Holds one bearing of a shell hinge in a grab's welded frame.

- Inside: a hardened bush, 80 x 90 mm and 53 mm long, with an 80 x 90 x 4 mm lip seal at each end, just below the face.
- Along the hinge axis, from the grab's middle: link bars swing past at 124.5 mm, and the shell's support plate begins at 190 mm. On assembly the shell slides over the boss sideways.
- A 15 mm side plate, its middle at 155.5 mm, is welded round the half of it that faces the other hinge, and a 12 mm belly plate underneath. The outer half stays bare.
- The shell's tube passes 91 mm from the axis.
- Load: 275 kN across the axis at worst, with slow swinging through 72 degrees.
- Grease from an ordinary gun, M10 x 1 nipple; mud and grit outside.
- Four per grab, 600 a year.

Bush, two seals and a 1 mm lead-in at each end add up to 53 + 8 + 2 = 63 mm. That is the length, and it leaves 1 mm to the support plate and 1.5 mm to the link bars.

The outside is 120 mm, a 15 mm wall round the 90 mm bore. Where it is whole, that wall carries at worst 275,000 / (2 x 15 x 63) = 146 MPa. The nipple's hole and spot face take about 140 mm2 out of one side, which makes 137,500 / (945 - 140) = 171 MPa there. That is about half the yield of weldable S355, so it is enough; the bush provides the hard surface. The tube still passes well clear.

Turning from hollow bar wastes little steel. The bore is finished only once the frame is welded, in line with its partner, because welding heat would pull two finished bores out of line.

The outer edges have 3 mm chamfers to guide the shell over. The nipple sits at mid-length on a sunk spot face, and a 4 mm hole takes the grease to the middle of the bush. That is in line with the side plate, so the boss is welded in with its nipple on the bare half, pointing outward and 58 degrees above level.

The part in OpenSCAD (millimetres):

```openscad
// Boss. z = 0 is its inner end, 126 mm from the grab's middle, and z runs outward along the hinge axis; the nipple looks along +x.

$fn = 192;
eps = 0.01;

LEAD = 1;
// grease point M10 x 1, DIN 71412, on a spot face
NIPPLE_D = 10;
NIPPLE_PITCH = 1;
NIPPLE_SPOT = 16;
NIPPLE_SINK = 2;
NIPPLE_THREAD = 7;
NIPPLE_DRILLED = 10;
GREASE_WAY = 4;
PIN_D = 80;
BUSH_WALL = 5;
BUSH_D = PIN_D + 2 * BUSH_WALL;
BOSS_R = 60;
BOSS_L = 63;
BOSS_LEAD = 3;

// A round piece, from the (diameter, z) corners of half its section.
module round_piece(points)
    rotate_extrude()
        polygon([for (p = points) [p[0] / 2, p[1]]]);

module blind(d, depth)
    translate([0, 0, -depth])
        cylinder(d = d, h = depth + eps);

// A bore from z = 0 to length, with a lead-in at both ends.
module pin_bore(d, length)
    round_piece([
        [0, -eps],
        [d + 2 * LEAD, -eps],
        [d + 2 * LEAD, 0],
        [d, LEAD],
        [d, length - LEAD],
        [d + 2 * LEAD, length],
        [d + 2 * LEAD, length + eps],
        [0, length + eps]
    ]);

module grease_point(reach) {
    blind(NIPPLE_D, NIPPLE_THREAD);
    blind(NIPPLE_D - NIPPLE_PITCH, NIPPLE_DRILLED);
    blind(GREASE_WAY, reach);
    cylinder(d = NIPPLE_SPOT, h = 2 * NIPPLE_SINK);
}

module shaft(d, start, end, lead = LEAD)
    round_piece([
        [0, start],
        [d - 2 * lead, start],
        [d, start + lead],
        [d, end - lead],
        [d - 2 * lead, end],
        [0, end]
    ]);

module boss()
    difference() {
        shaft(2 * BOSS_R, 0, BOSS_L, BOSS_LEAD);
        pin_bore(BUSH_D, BOSS_L);
        translate([BOSS_R - NIPPLE_SINK, 0, BOSS_L / 2])
            rotate([0, 90, 0])
                grease_point(BOSS_R);
    }

boss();
```
